- Closes the hollow underside of a small aircraft's left wing and holds the motor's speed controller in the airstream.
- Datum: x from the centreline, y aft of the leading edge, z above the chord plane; mm.
- The wing's recess has its seat at z 0 and walls that open downward at 2°. At z -20 it runs from x 78 to 572 and from y 9 to y 179 at the root, 167 at x 201, then 154, and 116 at the tip.
- The outside must continue the wing section and the motor nacelle.
- Speed controller: 18 x 34 x 7, centred at x 182, y 30. Its motor leads come from the front, its supply from the wing at y 39.
- The aileron servo, 28 along x and 32 along y over its ears, stands through the panel near x 337, y 84, with its arm outboard. Its 2 thick lead passes under the main spar at x 93, y 56; the spar's underside is at z 0.1.
- Air load at 4 g: about 340 Pa. Dry weather. 2,000 a year.

This panel has to follow the wing's skin exactly and add little weight. Foam at 150 g/l is light and takes the curved outside and all the pockets in one moulding. The mould parts along the rim where the panel's edges meet its outside, because the edges narrow from there to the flat seat.

The edges lean 2.3° against the recess's 2°, which leaves about 0.1 mm for glue at the seat. Shallow 1.6 mm pockets in the upper face take foam out where the panel is thickest.

The speed controller lies in a pocket that is open below, so air passes over it and it can be peeled out without opening the wing. About 1 mm is free on each side, and 6 mm of foam remains above it. A notch at the front admits the motor leads, and an opening beside the pocket lets the supply in from the wing.

A 2.6 mm deep groove carries the aileron's lead under the spar, so the spar stays uncut. The servo gets its own opening.

The part in CadQuery (millimetres):

```python
"""Left wing cover."""

import math
import cadquery as cq

DRAFT = 2  # degrees, on foam
EDGE = 3  # thickness of every trailing edge
SPAN, ROOT_X, ROOT_CHORD, TIP_CHORD, TIP_ROUND = 1200, 72, 222, 168, 26
TAPER = (ROOT_CHORD - TIP_CHORD) / (SPAN / 2 - ROOT_X)
FLAT_REAR, TOP_SLOPE, BELLY_SLOPE = 62, 8.5, 2  # the straight rear of the section
RIB = 1.5  # root rib's thickness
MOTOR_X, MOTOR_Z = 182, 12.5  # the propellers' tips pass 2 above the belly
NACELLE = [(-10, 24.5, -11.5, 36), (5, 25, -13.5, 35.5), (30, 24, -15, 31.5), (60, 20, -13.5, 26), (90, 13, -9, 19), (115, 5, -3, 11)]
NACELLE_FACE = NACELLE[0][0]
SPAR_Y = 56
SOCKET_D = 10
SPAR_END = 480
REAR_SPAR_Y = 118
REAR_SPAR_D = 4
POWER_Y = 39
POWER_PORT = (12, 7)
SIGNAL_Y = 74
CROSSING_X, CROSSING_DEPTH = 93, 2.6  # where the aileron's lead passes under the spar
COVER_ROOT, COVER_TIP, COVER_FRONT, WEB = 78, 572, 9, 3  # the panel that closes the wing from below
COVER_RELIEF = 1.6
WING_RIBS = (COVER_ROOT + 1, 160, 204, 322, 376, SPAR_END + 3, COVER_TIP - 1)
ESC_SIZE, ESC_Y, ESC_SEAT = (18, 34, 7), 30, -6
AILERON = (302, 48, 12)
AILERON_X = 361
ROD_JOG = 8.8
STOPPER_OFFSET = 3.4
SERVO_AXIS = (-57, -8)  # y and z of the servo's shaft, from the aileron's hinge
SERVO_FRONT = -17
SERVO_BACK = 6
SERVO_WIDTH = 12
SERVO_DEPTH = 28
SERVO_EAR = 4.5
SERVO_EAR_Z = -10
ARM_Z = 2.5
KEY_SIDE = 14
BELOW = cq.Plane.XY((0, 0, -20))


def tan(degrees):
    return math.tan(math.radians(degrees))


def polar(radius, degrees):
    return radius * math.cos(math.radians(degrees)), radius * math.sin(math.radians(degrees))


def oblong(u0, u1, v0, v1):
    return [(u0, v0), (u1, v0), (u1, v1), (u0, v1)]


def about(u, v, width, height):
    return oblong(u - width / 2, u + width / 2, v - height / 2, v + height / 2)


def prism(plane, corners, depth, radius=0, draft=DRAFT):
    """A pocket or boss that narrows along the plane's normal."""
    outline = cq.Sketch().polygon([*corners, corners[0]])
    if radius:
        outline = outline.vertices().fillet(radius).reset()
    return cq.Workplane(plane).placeSketch(outline).extrude(depth, taper=draft)


def eased(rows, count):
    """Rows at even steps, on curves that pass through the given ones and never overshoot them."""
    pairs = list(zip(rows, rows[1:]))
    steps = [max(abs(v - u) for u, v in zip(a, b)) for a, b in pairs]
    run = [0]
    for step in steps:
        run.append(run[-1] + step)
    rates = [[(v - u) / h for u, v in zip(a, b)] for (a, b), h in zip(pairs, steps)]
    slopes = [rates[0], *([2 * p * q / (p + q) if p * q > 0 else 0 for p, q in zip(a, b)] for a, b in zip(rates, rates[1:])), rates[-1]]
    out = []
    for i in range(count):
        s = run[-1] * i / (count - 1)
        k = min(sum(r <= s for r in run), len(steps)) - 1
        t, h = (s - run[k]) / steps[k], steps[k]
        out.append([(1 + 2 * t) * (1 - t) ** 2 * a + t * (1 - t) ** 2 * h * p + t * t * (3 - 2 * t) * b + t * t * (t - 1) * h * q for a, b, p, q in zip(rows[k], rows[k + 1], slopes[k], slopes[k + 1])])
    return out


def hoop(y, x0, x1, z0, z1, above, below, waist):
    """A rounded section across y. It falls away from its crown and keel by the draft."""
    points = []
    for angle in range(-90, 270, 15):
        c, s = polar(1, angle)
        full, high = (above, z1 - waist) if s > 0 else (below, waist - z0)
        r = (abs(c) ** full + abs(s) ** full) ** (-1 / full)
        across = (x1 - x0) / 2 * r * c
        points.append(cq.Vector((x0 + x1) / 2 + across, y, waist + (high * r - abs(across) * tan(DRAFT)) * s))
    return cq.Wire.assembleEdges([cq.Edge.makeSpline(points, periodic=True, parameters=list(range(len(points) + 1)))])


def chord(x):
    return ROOT_CHORD - TAPER * (x - ROOT_X)


def aerofoil(x):
    """The wing's cambered section at x."""
    size = chord(x)
    front, edges, ends = size - FLAT_REAR, [], []
    for side, slope, nose, (at, crown) in ((1, TOP_SLOPE, 0.043, (0.16, 0.12)), (-1, BELLY_SLOPE, 0.028, (0.1, 0.043))):
        rear = EDGE / 2 + FLAT_REAR * tan(slope)
        poles = [(0, 0), (0, nose * size), (at * size, crown * size), (0.7 * front, rear + 0.3 * front * tan(slope)), (front, rear)]
        poles = [cq.Vector(x, y, side * z) for y, z in poles]
        ends.append(cq.Vector(x, size, side * EDGE / 2))
        edges += [cq.Edge.makeBezier(poles), cq.Edge.makeLine(poles[-1], ends[-1])]
    return cq.Wire.assembleEdges([*edges, cq.Edge.makeLine(*ends)])


def servo_pocket():
    """Room for a servo that lies on its side, with its ears and the swing of its arm."""
    play, deep = 0.6, 16
    front, back, ear0, ear1 = SERVO_FRONT - play, SERVO_BACK + play, SERVO_EAR_Z - play, SERVO_EAR_Z + 2 + play
    corners = [(-SERVO_DEPTH - play, front), (ear0, front), (ear0, front - SERVO_EAR), (ear1, front - SERVO_EAR), (ear1, front), (7, front), (7, 14), (-2, 14), (-2, back), (ear1, back), (ear1, back + SERVO_EAR), (ear0, back + SERVO_EAR), (ear0, back), (-SERVO_DEPTH - play, back)]
    hinge = cq.Plane(
        origin=(AILERON_X, chord(AILERON_X) - AILERON[1], EDGE / 2 + AILERON[1] * tan(TOP_SLOPE)),
        xDir=(1, -TAPER, 0),
        normal=(0, 0, 1),
    )
    servo_x = STOPPER_OFFSET - ROD_JOG / 2 - ARM_Z
    mouth = hinge.toWorldCoords((servo_x, SERVO_AXIS[0], SERVO_AXIS[1] + SERVO_WIDTH / 2 - deep))
    return prism(cq.Plane(origin=mouth, xDir=hinge.xDir, normal=hinge.zDir), corners, deep)


def wing_skin():
    """The left panel's outside, with its nacelle."""
    panel = cq.Solid.makeLoft([aerofoil(ROOT_X + RIB), aerofoil(SPAN / 2 - TIP_ROUND)], True)
    nacelle = cq.Solid.makeLoft([hoop(y, MOTOR_X - w, MOTOR_X + w, z0, z1, 2.4, 2, 0.8) for y, w, z0, z1 in eased(NACELLE, 10)])
    return cq.Workplane(obj=panel).union(cq.Workplane(obj=nacelle))


def cover_plan(play=0):
    """The cover's outline, drafted up to its seat in the chord plane."""
    step = AILERON_X - AILERON[0] / 2 - 9
    corners = [(COVER_ROOT, COVER_FRONT), (COVER_TIP, COVER_FRONT), (COVER_TIP, chord(COVER_TIP) - 55), (step, chord(step) - 55), (step, chord(step) - 42), (COVER_ROOT, chord(COVER_ROOT) - 42)]
    return prism(BELOW, corners, 20, 3, DRAFT + play)


def wing_bays():
    """The wing's cells between its ribs and the spars' webs: x at both ends, y of the front, y of the rear at both ends."""
    front, spar, rear_spar = COVER_FRONT + 3.5, SOCKET_D / 2 + WEB, REAR_SPAR_D / 2 + WEB
    for inner, outer in zip(WING_RIBS, WING_RIBS[1:]):
        inner, outer = inner + WEB / 2 + 1, outer - WEB / 2 - 1
        rear = [chord(x) - (46 if inner < MOTOR_X else 59) for x in (inner, outer)]
        bays = [(front, *[SPAR_Y - spar] * 2), (SPAR_Y + spar, *[REAR_SPAR_Y - rear_spar] * 2), (REAR_SPAR_Y + rear_spar, *rear)]
        if inner > SPAR_END:
            bays = [(front, *rear)]
        elif inner < AILERON_X < outer:
            bays[1] = (REAR_SPAR_Y - rear_spar - 7, *bays[1][1:])  # the servo lies behind the spar
        elif inner < MOTOR_X < outer:
            bays = bays[1:]  # the nacelle lies before it
        elif inner > AILERON_X:
            bays = bays[:2]
        yield from ((inner, outer, *bay) for bay in bays)


def wing_pockets():
    """Open to the underside, through the cover: for the motor leads and the servo."""
    key_top = MOTOR_Z + KEY_SIDE / 2 + 20
    key_half = KEY_SIDE / 2 + key_top * tan(0.5)
    return [prism(BELOW, oblong(MOTOR_X - key_half, MOTOR_X + key_half, NACELLE_FACE - 3, ESC_Y - ESC_SIZE[1] / 2 + 1), key_top, draft=0.5), servo_pocket()]


def cover_hollows():
    """The speed controller's open pocket, and a way from it into the wing."""
    return [*wing_pockets(), prism(BELOW, about(MOTOR_X, ESC_Y, ESC_SIZE[0] + 3, ESC_SIZE[1] + 3), ESC_SEAT + 20, 2), prism(BELOW, about(MOTOR_X - ESC_SIZE[0] / 2 - 9, POWER_Y, 21, POWER_PORT[0] + 2), 22, 2)]


def cover_reliefs():
    """Shallow pockets under the cells, where the cover is thickest, and a groove that takes the aileron's lead under the spar."""
    face = cq.Plane(origin=(0, 0, 1), xDir=(1, 0, 0), normal=(0, 0, -1))
    pockets = [prism(face, oblong(x0, x1, -min(y1, chord(x1) / 2), -y0 - 2), COVER_RELIEF + 1, 3) for x0, x1, y0, _, y1 in wing_bays() if y0 < SIGNAL_Y]
    return [*pockets, prism(face, about(CROSSING_X, -SPAR_Y - 1, 6, 28), CROSSING_DEPTH + 1, 2)]


def make_left_wing_cover():
    cover = wing_skin().intersect(cover_plan(0.3))
    for pocket in cover_hollows() + cover_reliefs():
        cover = cover.cut(pocket)
    return cover


result = make_left_wing_cover()
```
